Eight contact springs in an RJ45 port need a part that holds and separates them under the circuit board. Datum: board underside on the centre line, at the jack's front face; D is distance back, depth is downward, mm.

The springs are 0.48 wide and 0.45 thick, at 1.02 pitch. Each has a leg running forward with its upper face at depth 0.475, a U bend in front at D 2, and a beam that returns to a tip at D 9.7, depth 5.2. Plug blades lift the beams at about D 8; the plug stops at D 8.7. Solder tails rise through the board at D 10.0 and 11.8, and their pads must stay clear. The board, 1.0 thick, offers two 1.2 holes at D 5, 4.0 off centre. The housing leaves a pocket 9.7 wide from D 1.8, the port's roof at depth 3.2, and a sill for the tips at depth 5.4.

1,000 V between springs, V-0. Make 1,000,000 a year.

I make it a comb in nylon, PA6 V0, from a two-plate mould with the grooves along the pull. Nylon takes the press fits without cracking.

Each groove is 0.59 mm wide, so a spring has 0.055 mm a side to move freely, and 0.43 mm of plastic stands between neighbours. The grooves are open below, for the beams to rise and fall.

The springs must stay put until they are soldered. Two small ribs in each groove narrow it to 0.44 mm and pinch the leg. They sit at D 7.7 to 8.7, over the plug's blade, where the leg hardly bends.

At the back the comb reaches down to 0.15 mm above the sill, so the tips cannot touch each other. The upper face there is cut back by 0.475 mm, which keeps it off the solder pads.

Two pegs of 1.28 mm press into the 1.2 mm holes. They are 0.9 mm long and end inside the board.

CAD program (CadQuery, mm):

```python
"""Contact carrier. The origin is on the centre line at the jack's front face, 13.6 below the board's underside: x = -D, z = 13.6 - depth, and the near side is at -y."""

import cadquery as cq

GAP = 0.05
DRAFT = 0.5
PORT_H = 6.8
PORT_Z = 3.6
PORT_TOP = PORT_Z + PORT_H
PLUG_STOP = -8.7
CONTACT_YS = [(n - 3.5) * 1.02 for n in range(8)]  # pin 1 on the near side
BOARD_Z = 13.6
BOARD_T = 1
TONGUE_X = -1.9
TAIL_XS = (-10, -11.8)
CONTACT_T = 0.45
CONTACT_R = 0.9
CONTACT_LEG = 12.9
GROOVE_W, GRIP_W, GRIP_X, CARRIER_W = 0.59, 0.44, (-8.7, -7.7), 9.5
GROOVE_Z, CARRIER_FOOT = CONTACT_LEG + CONTACT_T / 2, TAIL_XS[0] + CONTACT_R + CONTACT_T / 2
SILL_X, SILL_Z = -10, 8.2  # the springs' tips rest here
CARRIER_PEG = (-5, 4)
CARRIER_HOLE = 1.2
PEG_GRIP = 0.08
CARRIER_PEGS = [(CARRIER_PEG[0], side * CARRIER_PEG[1]) for side in (-1, 1)]


def drafted_block(xs, width, top, bottom):
    """A block centred on y = 0 that narrows from its top down to its bottom."""
    return (
        cq.Workplane("YX", origin=(sum(xs) / 2, 0, top))
        .rect(width, xs[1] - xs[0])
        .extrude(top - bottom, taper=DRAFT)
    )


floor, back = GROOVE_Z, SILL_X - 0.2
carrier = (
    drafted_block((back, TONGUE_X), CARRIER_W, BOARD_Z, PORT_TOP + GAP)
    .faces("<Z").edges(">X").fillet(0.8)
)

# Its back stands off the solder pads; a comb keeps the springs' tips apart
carrier = carrier.cut(
    cq.Workplane("XY", origin=(back, 0, floor))
    .box(CARRIER_FOOT - back, CARRIER_W, BOARD_Z - floor, centered=(False, True, False))
)
carrier = carrier.union(
    drafted_block((SILL_X, PLUG_STOP - 0.1), CARRIER_W - 0.1, PORT_TOP + GAP, SILL_Z + 0.15)
)

# A groove for each spring. Two ribs pinch its leg right over the plug's blade, where it does not bend
carrier = carrier.cut(
    cq.Workplane("XY", origin=(0, 0, SILL_Z))
    .pushPoints([((back - 1) / 2, y) for y in CONTACT_YS])
    .rect(1 - back, GROOVE_W)
    .extrude(floor - SILL_Z)
)
for y in CONTACT_YS:
    for side in (-1, 1):
        wall, rib = y + side * (GROOVE_W / 2 + GAP), y + side * GRIP_W / 2
        carrier = carrier.union(
            cq.Workplane("YZ", origin=(GRIP_X[0], 0, 0))
            .polyline([(wall, floor), (rib, floor), (rib, floor - CONTACT_T), (wall, floor - 3 * CONTACT_T)])
            .close()
            .extrude(GRIP_X[1] - GRIP_X[0])
        )

# Pegs that are pressed into the board
carrier = carrier.union(
    cq.Workplane("XY", origin=(0, 0, BOARD_Z))
    .pushPoints(CARRIER_PEGS)
    .circle((CARRIER_HOLE + PEG_GRIP) / 2)
    .extrude(BOARD_T - 0.1)
)
carrier = carrier.faces(">Z").edges().chamfer(0.15)

result = carrier
```
